Crankcase gas leaves an engine's valve cover through a spigot of 7.5 mm bore, and this part must keep off the oil that the rocker gear throws at it, without choking the gas. Measured from the centre of the spigot's inner mouth, the steel cover's roof lies 11.3 mm above and is flat from 28 mm on the rocker shaft's side to 3 mm on the other, the cover's rim lies 10.5 mm below, and the shaft ends 7.3 mm in front of the mouth with its axis 14 mm to the side; between the shaft's axis and the mouth the rockers stay 10 mm below the roof. The nearer rocker passes 10 mm in front of the mouth, and its valve end reaches 13 mm past the mouth's centre on the side away from the shaft. It bears only its own weight under engine vibration, in hot oil mist, and 30,000 are needed a year.

All that is needed is a small wall between the rocker gear and the spigot's mouth. I bend an L from 0.91 mm steel DC01 in a progressive die and weld its 14 mm flange to the roof. It is then zinc-plated together with the cover.

- The leg hangs 3 mm in front of the mouth. Gas enters through a ring of π × 7.5 × 3 = 71 mm², more than the bore's 44 mm², so the gap does not throttle it. On the other side 3.4 mm remains to the shaft's end.
- It reaches 8.5 mm below the mouth's centre, well past the bore's lower edge, and stops 2 mm above the cover's rim.
- The flange's 14 mm width runs from 13 mm on the shaft's side to 1 mm past the centre. The roof slopes away 3 mm past the centre, so the flange stays on the flat, where it can be welded. A leg that ends there too leaves the last 2.8 mm of the bore bare, and the rocker's valve end throws oil round its edge into the mouth. So the leg alone runs on to 8 mm past the centre, from 4 mm below the roof down to its foot. The straight line from the valve end to the bore's far edge crosses the leg 13 − (13 − 3.75) × 7/10 = 6.5 mm past the centre, so the whole mouth is hidden from there. The leg still clears the sloping roof by 1.8 mm and the cover's flank by 1.2 mm.

The model, in OpenSCAD:

```openscad
// Breather baffle. Hangs from the roof and keeps oil spray off the breather.
// z = 0 is the cover's rim; the centre of the spigot's inner mouth is at (28, 18, 10.5), and the mouth faces -x.

$fn = 96;

GA20 = 0.91;
GA18 = 1.21;
VALVE_COVER_H = 23;
BREATHER_X = 28;

roof = VALVE_COVER_H - GA18;

function arc(c, r, from, to) =
    let (n = $fn / 4)
    [for (k = [0 : n]) let (a = from + (to - from) * k / n) c + r * [cos(a), sin(a)]];

// The section of bent sheet: up from the foot, then back along the top. The inside radius is t.
module strip(foot, corner, end, t) {
    c = corner - [2 * t, 2 * t];
    polygon(concat(
        [foot],
        arc(c, 2 * t, 0, 90),
        [end, end - [0, t]],
        arc(c, t, 90, 0),
        [foot - [t, 0]]
    ));
}

difference() {
    translate([0, 26, 0])
        rotate([90, 0, 0])
            linear_extrude(height = 26 - 5)
                strip([BREATHER_X - 3, 2], [BREATHER_X - 3, roof], [BREATHER_X - 17, roof], GA20);
    // The flange ends on the flat of the roof; only the leg runs on, to hide the mouth from the rocker's valve end.
    translate([0, 19, roof - 4])
        cube([BREATHER_X, 8, 5]);
}
```
